Twenty thousand of these a year will carry the rotor of a 100 W servo motor at up to 5,000 rpm. Sizes in mm run rearward from the motor's mounting face. The customer's end is 8 h6, with its tip at −25, a 3×3×14 key open to the tip and 9.2 over the key, and an M3 end thread 6 deep. A rubber lip seal for a 9 mm shaft spans −3 to 1. The front bearing, 10 bore, lies from 2.6 to 7.6. The rotor core and its end discs, 9.96 bore, press on from behind and fill 8.5 to 38. The rear bearing, 6 bore, lies from 46 to 51, and a sensor hub with a 5.03 bore, 4.5 deep, follows at 51. Loads are 76 N sideways at −12.5, 39 N inward and 0.95 N m. Coolant reaches the outer end.

Bearings and core go on from both ends, so the diameters step down both ways from one 11.6 mm collar. The collar fills the 0.9 mm between front bearing and core and stops both.

C45 is strong enough and its seal land can be induction-hardened against the lip. Bending peaks at the rear of the 9 mm land: 76 × 14.3 / 71.6 = 15 MPa. A 1 mm radius eases the step from 8 to 9 mm.

The shaft is turned, the keyway milled, and all seats but the core's are ground. The journals are 10.005 and 6.005 mm for a light press. The core seat is knurled to 10 mm, 0.04 over the core's bore, and needs no grinding. Behind it an 8 mm tail ends in the rear bearing's shoulder at 46 mm. The 5 mm hub seat ends at 54.5 mm, 1 mm short of the hub bore's depth. The keyway is 2.98 mm wide, so the key presses in.

The model, in FreeCAD:

```python
"""Shaft."""

import FreeCAD as App
import Part
from FreeCAD import Vector
from math import radians, sqrt, tan

LEAD_IN = 0.3
PILOT_H = 3
SHAFT_TIP = -25
SHAFT_D = 8
TIP_CHAMFER = 0.5
KEY_W, KEY_L, KEY_OVER = 3, 14, 9.2
KEY_FLOOR = KEY_OVER - SHAFT_D / 2 - KEY_W
KEYWAY_W = 2.98
END_THREAD = 3
END_DRILL_L = 8
END_SINK = 3.6
SEAL_LAND_D = 9
SHAFT_BLEND_R = 1
WAVE_AT = 1.8
WAVE_GAP = 0.8
FRONT_BEARING = (10, 19, 5, 12.9)  # 6800: bore, outside, width, inner ring
FRONT_BEARING_AT = WAVE_AT + WAVE_GAP
REAR_BEARING = (6, 15, 5, 8.9)  # 696
REAR_BEARING_AT = 46
REAR_BEARING_END = REAR_BEARING_AT + REAR_BEARING[2]
JOURNAL_FIT = 0.005  # k5
LAMINATION_T, LAMINATIONS = 0.5, 50
STACK = LAMINATION_T * LAMINATIONS
STACK_AT = 10
STACK_END = STACK_AT + STACK
CORE_SEAT_D = 10
DISC_T = 1.5
DISCS_AT = (STACK_AT - DISC_T, STACK_END, STACK_END + DISC_T)
COLLAR_D = 11.6
TAIL_D = 8
HUB_SEAT_D, SHAFT_END, CENTRE_HOLE = 5, 54.5, 2


def slope(angle):
    return tan(radians(angle))


def across(y):
    """The plane square to the shaft at y, seen from the shaft's end."""
    return App.Placement(Vector(0, y, 0), App.Rotation(Vector(1, 0, 0), 90))


def from_rear(y):
    """A plane at y that faces backward; holes go forward from it."""
    return App.Placement(Vector(0, y, 0), App.Rotation(Vector(1, 0, 0), -90))


def blind_hole(d, depth, drill):
    """Half the section of a tapped or plain hole below its mouth, with the drill's point."""
    return [(0, 0), (d / 2, 0), (d / 2, -depth), (drill / 2, -depth), (0, -depth - 0.3 * drill)]


def make_hole(d, depth, drill):
    points = [Vector(x, 0, z) for x, z in blind_hole(d, depth, drill)]
    section = Part.Face(Part.makePolygon(points + points[:1]))
    return section.revolve(Vector(0, 0, 0), Vector(0, 0, 1), 360)


def make_sink(d, depth):
    return Part.makeCone(0, d / 2, depth, Vector(0, 0, -depth))


FRONT_JOURNAL_D = FRONT_BEARING[0] + JOURNAL_FIT
REAR_JOURNAL_D = REAR_BEARING[0] + JOURNAL_FIT
COLLAR_AT, COLLAR_END = FRONT_BEARING_AT + FRONT_BEARING[2], STACK_AT - DISC_T
CORE_SEAT_END = DISCS_AT[-1] + DISC_T + 1
BLEND_L = sqrt(SHAFT_BLEND_R**2 - (SHAFT_BLEND_R - (SEAL_LAND_D - SHAFT_D) / 2) ** 2)


def shaft_front():
    """Radius and y from the seal land to the collar."""
    land, journal, start = SEAL_LAND_D / 2, FRONT_JOURNAL_D / 2, FRONT_BEARING_AT - 0.8
    return [(land, -PILOT_H), (land, start), (journal, start + 0.8), (journal, COLLAR_AT), (COLLAR_D / 2, COLLAR_AT)]


def shaft_rear():
    """Radius and y from the rear end to the collar."""
    hub, journal, core, step = HUB_SEAT_D / 2, REAR_JOURNAL_D / 2, CORE_SEAT_D / 2, REAR_BEARING_END - 0.2
    return [(hub - LEAD_IN, SHAFT_END), (hub, SHAFT_END - LEAD_IN), (hub, step), (journal - LEAD_IN, step), (journal, step - LEAD_IN),
            (journal, REAR_BEARING_AT), (TAIL_D / 2, REAR_BEARING_AT), (TAIL_D / 2, CORE_SEAT_END), (core - 0.4, CORE_SEAT_END),
            (core, CORE_SEAT_END - 0.8), (core, COLLAR_END), (COLLAR_D / 2, COLLAR_END)]


r, blend = SHAFT_D / 2, -PILOT_H - BLEND_L
tip = [(0, SHAFT_END), (0, SHAFT_TIP), (r - TIP_CHAMFER, SHAFT_TIP), (r, SHAFT_TIP + TIP_CHAMFER), (r, blend)]
body = shaft_front() + shaft_rear()[::-1] + [(0, SHAFT_END)]

# The blend starts along the shaft and ends at the seal land
blend_centre = Vector(r + SHAFT_BLEND_R, blend, 0)
half_angle = math_half = None
chord_mid = (Vector(r, blend, 0) + Vector(*body[0], 0)) * 0.5
blend_mid = blend_centre + (chord_mid - blend_centre).normalize() * SHAFT_BLEND_R
blend_arc = Part.Arc(Vector(r, blend, 0), blend_mid, Vector(*body[0], 0)).toShape()

tip_edges = Part.makePolygon([Vector(x, y, 0) for x, y in tip]).Edges
body_edges = Part.makePolygon([Vector(x, y, 0) for x, y in body]).Edges
profile = Part.Face(Part.Wire(tip_edges + [blend_arc] + body_edges))
shaft = profile.revolve(Vector(0, 0, 0), Vector(0, 1, 0), 360)

front = across(SHAFT_TIP).toMatrix()
shaft = shaft.cut(make_hole(END_THREAD, END_DRILL_L, 2.5).transformed(front))
shaft = shaft.cut(make_sink(END_SINK, END_SINK / 2).transformed(front))
rear = from_rear(SHAFT_END).toMatrix()
shaft = shaft.cut(make_sink(CENTRE_HOLE, CENTRE_HOLE / 2 / slope(30)).transformed(rear))

# Keyway, open at the tip and round at its inner end
w, key_end = KEYWAY_W / 2, SHAFT_TIP + KEY_L
right, left = Vector(w, key_end - w, KEY_FLOOR), Vector(-w, key_end - w, KEY_FLOOR)
sides = Part.makePolygon([left, Vector(-w, SHAFT_TIP - KEY_L, KEY_FLOOR), Vector(w, SHAFT_TIP - KEY_L, KEY_FLOOR), right])
key_round = Part.Arc(right, Vector(0, key_end, KEY_FLOOR), left).toShape()
keyway = Part.Face(Part.Wire(sides.Edges + [key_round])).extrude(Vector(0, 0, KEY_W))
shaft = shaft.cut(keyway)

result = shaft
Part.show(result)
```
